On a thin spindle sit several swivelling sleeves, each held by the fork of one robot leg. Dimensions are from the point where hinge axis and spindle cross.

- Spindle: 5 mm. Two bearings, 5 x 11 x 5 mm, let the sleeve turn on it; their outer faces are at ±9.5 mm along the spindle. A spacer 6.8 mm across lies between them.
- Against each bearing stands a collar, 11 mm across, out to ±15 mm. Its M2.5 set screw, at ±12.5 mm, must be reached with the sleeve in place. Below the lowest sleeve, a flange 22 mm across starts at -17.5 mm.
- Hinge: two 4 mm dowel pins, 12 mm long, fixed in this part and reaching out to 17 mm. The fork's thrust faces are at 12.15 mm.
- The fork's crown swings round at 39 mm.
- Leg force: up to 120 N.
- Four a year, used indoors.

The thrust faces, 12.15 mm out, set the diameter: 24 mm leaves 0.15 mm of play on each side. A length of 34 mm covers the collars, clears the flange by 0.5 mm and stays well inside the fork's swing.

From each end I turn a recess 14 mm across for the collar, then a 10.99 mm seat for a lightly pressed bearing. A 7.6 mm bore clears the spacer and leaves a shoulder for each outer ring. A 3 mm hole over each collar screw lets the key through.

The hinge pins are pressed into one 3.98 mm hole, reamed straight across so that they line up. Each is gripped over 7 mm and stops 1.2 mm short of the bore. With 60 N at mid-bearing, 2.6 mm out, a pin sees 60 x 2.6 / (π x 4³ / 32) = 25 MPa.

Loads this small allow 6061, which keeps weight off the spindle.

The part in OpenSCAD (millimetres):

```openscad
// Sleeve.

$fn = 96;

SIDES = [-1, 1];
LEAD_IN = 0.3;
BEARING_OD = 11;
BEARING_W = 5;
BEARING_SEAT = BEARING_OD - 0.01;  // N7
DOWEL_TIGHT = 0.02;
FORK_TOP = 58;
HOUSING_T = 3;
SEAT_Z = 42;
SPACER_ROOM = 7.6;
HOUSING_TOP = FORK_TOP + HOUSING_T;
SPACER_L = HOUSING_TOP - SEAT_Z - 2 * BEARING_W;
SLEEVE_D = 24;
SLEEVE_L = 34;
SLEEVE_CHAMFER = 1.2;
RECESS_D = 14;
COLLAR_L = 5;
COLLAR_NOSE = 0.5;
COLLAR_KEY = 3;
TRUNNION_D = 4;
COLLAR_Z = SPACER_L / 2 + BEARING_W;
COLLAR_SCREW = COLLAR_NOSE + COLLAR_L / 2;
eps = 0.01;

// A turned piece, from the (radius, z) corners of its section.
module turned(points) {
    rotate_extrude() polygon(points);
}

module bore(d, depth) {
    translate([0, 0, -depth]) cylinder(d = d, h = depth + eps);
}

r = SLEEVE_D / 2;
h = SLEEVE_L / 2;
seat = COLLAR_Z - BEARING_W;
c = LEAD_IN;
upper = [
    [r, h - SLEEVE_CHAMFER],
    [r - SLEEVE_CHAMFER, h],
    [RECESS_D / 2, h],
    [RECESS_D / 2, COLLAR_Z],
    [BEARING_SEAT / 2 + c, COLLAR_Z],
    [BEARING_SEAT / 2, COLLAR_Z - c],
    [BEARING_SEAT / 2, seat],
    [SPACER_ROOM / 2, seat]
];
lower = [for (i = [len(upper) - 1 : -1 : 0]) [upper[i][0], -upper[i][1]]];

difference() {
    turned(concat(upper, lower));
    rotate([0, 90, 0])
        cylinder(d = TRUNNION_D - DOWEL_TIGHT, h = SLEEVE_D + 2 * eps, center = true);
    for (s = SIDES)
        translate([0, r, s * (COLLAR_Z + COLLAR_SCREW)])
            rotate([-90, 0, 0]) bore(COLLAR_KEY, r);
}
```
